Behind the adjustable keep of an entrance door's lock sits a plate that backs the keep and passes a break-in shove to the masonry behind the wooden jamb. The keep is 30 wide, 220 high and 3 thick. It shifts 2 mm either way across its width, and is clamped by two M4 countersunk screws, 8 long, 72 mm above and below its middle. From that middle, a latch 10 thick and 28 high passes through at +32, and a deadbolt 10 thick and 34 high at -29, both centred across the width. The keep's own windows are 12 wide, 36 and 42 high, the latch's set 0.8 mm away from the room. If the keep slips, this plate must stop the deadbolt under 2 kN towards the room. Whatever holds this plate to the masonry must stay out of sight, and the jamb has 20 mm of depth to spare. Damp oak surrounds it; 40 are needed a year.

The plate has to take threads, stop a bolt and live in damp oak, so it is stainless 304, laser cut from 4 mm sheet, then drilled and tapped. Four millimetres give the M4 screws more than five threads.

It is 34 mm wide, the keep's 30 plus 2 each way, so the keep is backed at every setting. Its length matches the keep's 220 mm.

The windows repeat the keep's, 4 mm wider. They never touch the bolts in normal use, but catch the deadbolt once the keep has slipped to its limit. Beside that window a strip 9 × 4 mm spans 42 mm. Taken as fixed at its ends with 2 kN in the middle, it sees 2,000 × 42 / 8 / 54 = 194 MPa, just under the 210 MPa yield.

Two 6 mm wall screws sit 96 mm from the middle, outside the keep's screws. Their heads are countersunk flush, so the keep lies flat over them and hides them.

The part in OpenSCAD (millimetres):

```openscad
// Main anchor.

$fn = 96;

eps = 0.01;

FIT = 0.2;
BOLT_T = 10;
BOLT_Z = -3;
BOLT_H = 34;
LATCH_Z = 58;
LATCH_H = 28;
KEEP_W = 30;
KEEP_R = 6;
KEEP_SET = 2;
ANCHOR_W = KEEP_W + 2 * KEEP_SET;
ANCHOR_T = 4;
MAIN_KEEP_Z = 26;  // above the lock's middle
MAIN_KEEP = [220, 144, 192];
WINDOW_W = BOLT_T + 2;  // a window is [offset toward the room, height on the keep, width, length, corner radius]
HOLDING = (BOLT_T - WINDOW_W) / 2 + FIT;  // the latch bears on its window's room side
MAIN_WINDOWS = [
    [HOLDING, LATCH_Z - MAIN_KEEP_Z, WINDOW_W, LATCH_H + 8, 1],
    [0, BOLT_Z - MAIN_KEEP_Z, WINDOW_W, BOLT_H + 8, 1]
];
WALL_SCREW = [6, 120];
KEEP_SCREW = [4, 8];

function about(middle, size) = [middle - size / 2, middle + size / 2];

function clear_d(screw) = screw[0] + 0.5;

// Clearance holes for countersunk heads, ratio x d across, that lie flush at these places.
module screw_holes(heads, screw, thick, ratio = 2) {
    head_r = ratio * screw[0] / 2;
    for (p = heads) translate([p[0], p[1], -eps]) {
        cylinder(h = thick + 2 * eps, d = clear_d(screw));
        cylinder(h = head_r + eps, r1 = head_r + eps, r2 = 0);
    }
}

function pair(pitch) = [for (y = about(0, pitch)) [0, y]];

// An anchor plate's windows clear the bolts at every setting, and catch them if the keep is forced.
function widened(windows) = [for (w = windows) [w[0], w[1], w[2] + 2 * KEEP_SET, w[3], w[4]]];

module rounded_rect(width, length, radius) {
    offset(r = radius) offset(delta = -radius) square([width, length], center = true);
}

module pierced(width, length, thick, windows) {
    linear_extrude(height = thick) difference() {
        rounded_rect(width, length, KEEP_R);
        for (w = windows) translate([w[0], w[1]]) rounded_rect(w[2], w[3], w[4]);
    }
}

length = MAIN_KEEP[0];
pitch = MAIN_KEEP[1];
wall_pitch = MAIN_KEEP[2];

difference() {
    pierced(ANCHOR_W, length, ANCHOR_T, widened(MAIN_WINDOWS));
    screw_holes(pair(wall_pitch), WALL_SCREW, ANCHOR_T);
    for (p = pair(pitch)) translate([p[0], p[1], -eps])
        cylinder(h = ANCHOR_T + 2 * eps, d = KEEP_SCREW[0]);
}
```
